This plate joins two folding propeller blades to a drone's motor. Yearly need: 1,600.

From the rotor axis, on the motor's flat top: four M4 screws at (±12, ±9), and a round shaft head, 18 mm across, standing 2 mm proud. Each blade pivots on an upright M5 screw at x ±36. The screw passes down through a bar above the blade and has 6.3 mm left to grip your part. A 24 mm friction washer lies flat on the part round each screw. The blade's pull acts 5 mm above the part.

At 3,300 rpm each blade pulls outward with 2.1 kN and lifts 88 N, centred about 310 mm from the axis. The bar above shares these loads, but size this part to survive them alone. It is wet with spray and must run in balance.

Both blades pull on one plate, so their forces cancel inside it and the motor's screws do not carry them. I mill it from 6061-T6 flat bar: 100 × 30 × 10 mm with round ends, the same on both sides of the axis for balance.

The weakest section is across the middle, where the recess for the shaft head leaves 258 mm². The pull gives 2,100 / 258 = 8 MPa. The lift gives 88 × 298 mm = 26 N m, or about 83 MPa. The sum is about a third of the alloy's yield, even without the upper bar. It is on the safe side: the pull acts 10 mm above the plate's mid-plane, and so bends it by 2,100 × 10 mm = 21 N m against the lift. With no lift, that bending and the pull give 60 + 10 = 70 MPa across the M4 holes, which is still less.

The pivot holes are threaded right through, and the 30 mm width supports the whole washer. An 18.05 mm recess, 2.3 mm deep, centres the hub on the shaft head without touching its top. The upper edge is broken by 0.5 mm.

The part in FreeCAD (millimetres):

```python
"""Propeller hub."""

import FreeCAD as App
import Part
from FreeCAD import Vector

CLEAR = {3: 3.4, 4: 4.5, 5: 5.5}
HUB_SIZE = (100, 30)
HUB_T = 10
HUB_SCREW = (12, 9)
PIVOT_R = 36


def four(x, y):
    return [(x, y), (-x, y), (-x, -y), (x, -y)]


def rod(d, start, end):
    """A round bar."""
    way = Vector(*end) - Vector(*start)
    return Part.makeCylinder(d / 2, way.Length, Vector(*start), way)


SHAFT_HEAD = (18, 2)
HUB_PILOT = (SHAFT_HEAD[0] + 0.05, SHAFT_HEAD[1] + 0.3)


def slot(length, width):
    r = width / 2
    c = length / 2 - r
    return Part.Face(Part.Wire([
        Part.LineSegment(Vector(-c, -r, 0), Vector(c, -r, 0)).toShape(),
        Part.Arc(Vector(c, -r, 0), Vector(c + r, 0, 0), Vector(c, r, 0)).toShape(),
        Part.LineSegment(Vector(c, r, 0), Vector(-c, r, 0)).toShape(),
        Part.Arc(Vector(-c, r, 0), Vector(-c - r, 0, 0), Vector(-c, -r, 0)).toShape(),
    ]))


hub = slot(*HUB_SIZE).extrude(Vector(0, 0, HUB_T))
hub = hub.makeChamfer(0.5, [e for e in hub.Edges if e.CenterOfMass.z > HUB_T - 0.01])
hub = hub.cut([rod(HUB_PILOT[0], (0, 0, 0), (0, 0, HUB_PILOT[1]))] + [rod(CLEAR[4], (*at, 0), (*at, HUB_T)) for at in four(*HUB_SCREW)])
hub = hub.cut([rod(5, (x, 0, 0), (x, 0, HUB_T)) for x in (-PIVOT_R, PIVOT_R)])

result = hub
Part.show(result)
```
